An outdoor vehicle's electrics box is closed by a channel-shaped steel lid whose legs lap the outside of the box's side walls. Something must keep water out of the joint along each side.

- The gap between wall and leg is 1.2 mm.
- The legs are of 1.5 mm steel and reach 20.5 mm below the wall's top edge.
- The wall is 548 mm long. At each end an end wall of 2 mm and a rubber seal of 4 mm follow, and the joint must be tight as far as the seal's outer face.
- M4 screws pass through leg and wall 10.5 mm below the top edge, 55 mm from the wall's rear end and 23 mm from its front end.
- The lid is taken off for service and pushed down over the joint again.
- 400 a year.

The joint is long, straight and flat, so a plain rubber strip is enough. I take soft closed-cell EPDM sponge, 1.5 mm thick: in a 1.2 mm gap it is squeezed by a fifth, which needs only about 0.03 MPa, or 0.6 N per mm of length over the 20.5 mm lap. Solid EPDM of about 4 MPa would need at least 0.8 MPa, or 16 N per mm, and the lid's thin legs can't do that. The leg, folded 52 mm above the middle of the lap, gives way by the whole 0.3 mm at less than 0.4 N per mm. So between two screws 470 mm apart it would bow out and hardly press the rubber.

Even the sponge pushes harder than the leg alone can bear, so each side gets five more M4 screws, level with the first two: 15, 149, 243, 337 and 431 mm from the wall's rear end. The strip has their holes. I ask the lid's designer for five 5 mm holes to match in each leg, and the box's designer for five in each side wall. In the wall these five are tapped M4, as nuts on its inner face would block the electronics shelf, which comes down into the box with 0.1 mm to spare at each side. The 2 mm wall gives nearly three turns of thread, plenty for the sponge's 56 N per screw. Between screws 94 mm apart the leg bows by about 0.1 mm, and the sponge stays squeezed.

It is 560 mm long, the wall plus 6 mm at each end, so it meets the end seals and leaves no open corner. At 25 mm deep it starts at the wall's top edge and ends 4.5 mm below the leg. The leg's edge therefore always lies on rubber.

Seven holes of 4.5 mm let the M4 screws through, and the rubber squeezed round them keeps water in the joint away from the nuts and tapped holes.

Glued to the wall, it stays in place when the lid slides down over it. The laser cuts outline and holes in one go, with no die to pay for.

CAD program (CadQuery, mm):

```python
"""Gasket between the lid (hood) and a side wall of the box (tray). x runs forward from the vehicle's middle and y up from the ground: the wall's rear end is x = -440, its top edge y = 296.5."""

import cadquery as cq

RIVET_HEAD = 1.5
FLOOR_Z = 125  # height above the ground of the frame that carries the box
TRAY_X = (-440, 108)
TRAY_H = 170
TRAY_T = 2
TRAY_Z = FLOOR_Z + RIVET_HEAD
HOOD_SCREW_X = (-425, -385, -291, -197, -103, -9, 85)  # nuts at -385 and 85, tapped holes in the wall at the others
HOOD_SCREW_Z = 286
GASKET_T = 1.5  # soft closed-cell EPDM sponge, squeezed to 1.2
GASKET_W = 25
SEAL_T = 4
TRAY_TOP = TRAY_Z + TRAY_H

gasket = (
    cq.Workplane("XY")
    .center(sum(TRAY_X) / 2, TRAY_TOP - GASKET_W / 2)
    .rect(TRAY_X[1] - TRAY_X[0] + 2 * (TRAY_T + SEAL_T), GASKET_W)
    .extrude(GASKET_T / 2, both=True)
    .cut(
        cq.Workplane("XY")
        .pushPoints([(x, HOOD_SCREW_Z) for x in HOOD_SCREW_X])
        .circle(2.25)
        .extrude(GASKET_T, both=True)
    )
)

result = gasket
```
